Design the front frame of the tilted touch screen on a hospital delivery robot, 200 a year, wiped daily with disinfectant and pushed with up to 50 N on the glass. Measured from the middle of the glass's face (x across, v up the screen, w outward), it holds a display with a glass of 308 × 188 × 2 mm and a body of 298 × 178 reaching back to w −11, a round 32 mm camera at v −130, w −13.8, whose axis leans 33° from the glass's normal toward the foot, and it clears a code reader at v −161.5 whose window's top edge, 88 mm wide, lies at w −33.5. The housing behind meets it at w −18, with pilot holes for 2.9 mm tapping screws at x ±141, v −30 and 70; no screw may show once the display is in. Below v −100 its lower edge must clear the robot's cap, whose front slope lies parallel to the glass at w −37.8 and ends at v −137.

Glass seat, screw tabs and a curved chin for the camera belong in one smooth, wipeable piece, so I mould it in PC-ABS with 2.5 mm walls and 1° of draft.

The glass lies in a recess of 308.6 × 188.6 on a ledge 4 mm wide and 2.4 thick. That gives about 3,660 mm² for tape, so 50 N presses with only 0.014 MPa. The display's body passes the 300.5 × 180.5 opening inside the ledge.

Four tabs hang from the ledge down to w −18, each with a 2.5 mm floor and a 3.4 mm hole. The screws go in from the front before the display, which then hides them.

The chin curves down to carry the camera. Its 32.2 mm hole leans 33° to the tool's pull and would lock a straight core, so it is drilled afterwards in a jig. A notch 88.4 mm wide in the lower edge clears the code reader. Like the reader it narrows downward, to 87.1 mm at the open edge, and would lock the tool by 0.6 mm a side. So the edge is moulded whole there, and the notch is milled in the same jig.

The model, in build123d:

```python
"""Bezel."""

import functools
import math
from collections import defaultdict
from build123d import *

TILT = 25
SCREEN = Plane(origin=(0, -148, 1097.5), x_dir=(1, 0, 0), z_dir=(0, -math.sin(math.radians(TILT)), math.cos(math.radians(TILT))))
GLASS = (308, 188, 2)
BEZEL_HALF, BEZEL_TOP, BEZEL_DEPTH, BEZEL_R, CHIN_R = 163, 101, 18, 16, 44
CHIN, CHIN_FOOT = ((-96, 0), (-120, -6), (-162, -34)), -41
BEZEL_WALL = 2.5
LEDGE_DEPTH = 4.5
MOULD_DRAFT = 1
EYE_AT, EYE_D, EYE_TILT = (0, -260, 1030), 32, 32
READER = (88, 84, 24)
READER_PLAY = 0.2
READER_V, READER_TOP = CHIN[-1][0] + 0.5, CHIN[-1][1] + 0.5
BEZEL_SCREWS = [(x, y) for x in (-141, 141) for y in (-30, 70)]


def tan(degrees):
    return math.tan(math.radians(degrees))


def plan(half, front, rear, front_r, rear_r, z=0):
    """A floor plan at height z, with its own radius at the front and rear corners."""
    with BuildSketch(Plane.XY.offset(z)) as outline:
        with Locations((0, (front + rear) / 2)):
            Rectangle(2 * half, rear - front)
        fillet(outline.vertices().group_by(Axis.Y)[0], front_r)
        fillet(outline.vertices().group_by(Axis.Y)[-1], rear_r)
    return outline.sketch


def rounded_polygon(points, radius, plane=Plane.XY):
    with BuildSketch(plane) as outline:
        Polygon(*points, align=None)
        if radius:
            fillet(outline.vertices(), radius)
    return outline.sketch


def creases(body, above):
    """A body's sharp edges that lie above a height."""
    beside = defaultdict(list)
    for face in body.faces():
        for edge in face.edges():
            beside[edge].append(face.normal_at(edge @ 0.5))
    return ShapeList(edge for edge, normals in beside.items() if (edge @ 0.5).Z > above and normals[0].get_angle(normals[-1]) > 3)


ON_END = (Align.CENTER, Align.CENTER, Align.MIN)


def screen_outline(inset, w, top=BEZEL_TOP, foot=CHIN[-1][0]):
    return plan(BEZEL_HALF - inset, foot + inset, top - inset, CHIN_R - inset, max(BEZEL_R - inset, 4), w)


@functools.cache
def bezel_body(wall=0):
    (v0, w0), (v1, w1), (v2, w2) = CHIN
    with BuildPart() as body:
        with BuildSketch(Plane.YZ):
            with BuildLine():
                brow = TangentArc((v0, w0 - wall), (v1 + 0.45 * wall, w1 - 0.9 * wall), tangent=(-1, 0))
                chin = TangentArc(brow @ 1, (v2 - 8 + 0.7 * wall, w2 - 7 - 0.7 * wall), tangent=brow % 1)
                Polyline(chin @ 1, ((chin @ 1).X, -60), (120, -60), (120, w0 - wall), brow @ 0)
            make_face()
        extrude(amount=200, both=True)
        extrude(screen_outline(wall - (70 - BEZEL_DEPTH) * tan(MOULD_DRAFT), -70), 80, taper=MOULD_DRAFT, mode=Mode.INTERSECT)
        fillet(creases(body.part, -59), 4 - wall)
    return body.part


def in_screen(shape):
    return SCREEN.location.inverse() * shape


EYE = Plane(EYE_AT, x_dir=(1, 0, 0), z_dir=(0, -math.cos(math.radians(EYE_TILT)), math.sin(math.radians(EYE_TILT))))


def reader_face(grow, v, rise=0):
    """The code reader's window, which looks down the slope of the screen: so much larger at its sides and foot, and so much higher."""
    top, foot, height = READER
    half = ((foot / 2 + grow, READER_TOP - height - grow), (top / 2 + grow, READER_TOP + rise))
    with BuildSketch(Plane.XZ.offset(-v)) as face:
        Polygon(*half, *[(-x, w) for x, w in half[::-1]], align=None)
        fillet(face.vertices().group_by(Axis.Y)[0], 4.5 + grow)
        fillet(face.vertices().group_by(Axis.Y)[-1], 1)
    return face.sketch


def under_bezel():
    """What lies below the bezel's stepped lower edge."""
    edge = ((-100, -BEZEL_DEPTH), (150, -BEZEL_DEPTH), (150, -90), (-210, -90), (-210, CHIN_FOOT), (-150, CHIN_FOOT), (-138, -36), (-118, -30))
    return extrude(rounded_polygon(edge, 0, Plane.YZ), 210, both=True, mode=Mode.PRIVATE)


def screw_hangers():
    """The room of the four tabs that hang from the glass's ledge."""
    with BuildPart() as hangers:
        with BuildSketch(Plane.XY.offset(-BEZEL_DEPTH)):
            with Locations(*[(x + math.copysign(2.5, x), y) for x, y in BEZEL_SCREWS]):
                Rectangle(17, 14)
        extrude(amount=BEZEL_DEPTH - LEDGE_DEPTH, taper=-3)
    return hangers.part


def display_room():
    with BuildPart() as room:
        with BuildSketch(Plane.XY.offset(-GLASS[2] - 0.1)):
            RectangleRounded(GLASS[0] + 0.6, GLASS[1] + 0.6, 3.3)
        extrude(amount=5)
        with BuildSketch():
            RectangleRounded(GLASS[0] - 7.5, GLASS[1] - 7.5, 1)
        extrude(amount=BEZEL_WALL - BEZEL_DEPTH, taper=MOULD_DRAFT)
    return room.part


@functools.cache
def make_bezel():
    with BuildPart() as bezel:
        add(bezel_body())
        add([bezel_body(BEZEL_WALL), under_bezel()], mode=Mode.SUBTRACT)
        # ledge that the glass is taped to, with the four screw tabs
        with BuildSketch(Plane.XY.offset(-LEDGE_DEPTH)):
            RectangleRounded(GLASS[0] + 5, GLASS[1] + 5, 7)
        extrude(amount=LEDGE_DEPTH - 1.5)
        add(screw_hangers())
        add(display_room(), mode=Mode.SUBTRACT)
        with Locations(*[(x, y, -BEZEL_DEPTH) for x, y in BEZEL_SCREWS]):
            Cylinder(1.7, BEZEL_WALL, align=ON_END, mode=Mode.SUBTRACT)
        # camera seat, and the notch over the code reader
        with Locations(in_screen(EYE.location)):
            Cylinder(EYE_D / 2 + 0.1, 24, mode=Mode.SUBTRACT)
        extrude(reader_face(READER_PLAY, READER_V - 3, READER_PLAY), 9, dir=(0, 1, 0), mode=Mode.SUBTRACT)
    return bezel.part


result = make_bezel()
```
